This is the sweeping part of a pool cleaner's brush, which loosens sand from tiles without lifting the machine off its wheels. It fills a groove, 124 × 6.6 mm and 1.5 mm deep, in the underside of a rigid ABS strip, with three holes through the groove's ceiling at 48 mm centres, 3 mm wide there and 3.5 mm at the far side. The strip's lower face runs 7 mm above the pool floor. The machine may weigh as little as 3.5 N under water, so each of its two brushes may take no more than about 0.3 N; 100,000 a year, for chlorinated water.

Only a very soft brush can touch the floor everywhere and still take so little weight. I mould it in TPE of about 50 Shore A, straight into the ABS strip, so there is nothing to assemble. The three widening holes become keys that hold it even if the bond fails.

There are 60 bristles in two rows, 4 mm apart in each row and staggered by 2 mm, so the gaps that run straight through are only about 1 mm wide. Each is 0.8 mm across at its tip and 7.5 mm long, which takes it 0.5 mm past floor level. It therefore bows instead of standing stiffly. I estimate 0.005 N a bristle, or 60 × 0.005 = 0.3 N, to be tested. One degree of draft thickens each bristle to about 1.1 mm at the root and lets it leave the mould.

CAD program (FreeCAD, mm):

```python
"""Brush."""

from math import radians, tan

import FreeCAD as App
import Part
from FreeCAD import Vector

DRAFT = 1
FLOOR_Z = 10
BRUSH_BACK = (156, 10, 3)
BRUSH_BED = (124, 6.6, 1.5)
BRUSH_KEY_D = 3
BRUSH_KEY_PITCH = 48
BRISTLES, BRISTLE_PITCH, BRISTLE_D, BRISTLE_Z = 30, 4, 0.8, -0.5


def slope(angle):
    return tan(radians(angle))


def two(x, y):
    return [(x, y), (-x, -y)]


def post(x, y, d, tip, root, draft=DRAFT):
    """A drafted boss or core pin along Z, d across at its tip."""
    (z0, r0), (z1, r1) = sorted([(tip, d / 2), (root, d / 2 + abs(root - tip) * slope(draft))])
    return Part.makeCone(r0, r1, z1 - z0, Vector(x, y, z0))


def oblong(x, y, r, z):
    a, b = x / 2 - r, y / 2 - r
    corners = [(a, b, 0), (-a, b, 90), (-a, -b, 180), (a, -b, 270)]
    arcs = [Part.makeCircle(r, Vector(cx, cy, z), Vector(0, 0, 1), start, start + 90) for cx, cy, start in corners]
    edges = []
    for i, arc in enumerate(arcs):
        following = arcs[(i + 1) % 4]
        edges += [arc, Part.makeLine(arc.Vertexes[-1].Point, following.Vertexes[0].Point)]
    return Part.Wire(edges)


def pad(x, y, tip, root, r, draft=DRAFT):
    """A drafted rib, block or pocket, x by y at its tip."""
    ends = sorted([(tip, 0), (root, abs(root - tip) * slope(draft))])
    return Part.makeLoft([oblong(x + 2 * grow, y + 2 * grow, r + grow, z) for z, grow in ends], True, True)


def brush_bed():
    """The rubber in the back's groove, with three keys that widen through the back."""
    ceiling = FLOOR_Z - BRUSH_BACK[2] + BRUSH_BED[2]
    bed = pad(*BRUSH_BED[:2], ceiling, FLOOR_Z - BRUSH_BACK[2], 1, 2)
    keys = [post(i * BRUSH_KEY_PITCH, 0, BRUSH_KEY_D, ceiling, FLOOR_Z, 10) for i in (-1, 0, 1)]
    return bed.multiFuse(keys)


bristles = [
    post(x + (i - (BRISTLES - 1) / 2) * BRISTLE_PITCH, y, BRISTLE_D, BRISTLE_Z, FLOOR_Z - BRUSH_BACK[2])
    for x, y in two(BRISTLE_PITCH / 4, 1.8)
    for i in range(BRISTLES)
]
brush = brush_bed().multiFuse(bristles)

result = brush
Part.show(result)
```
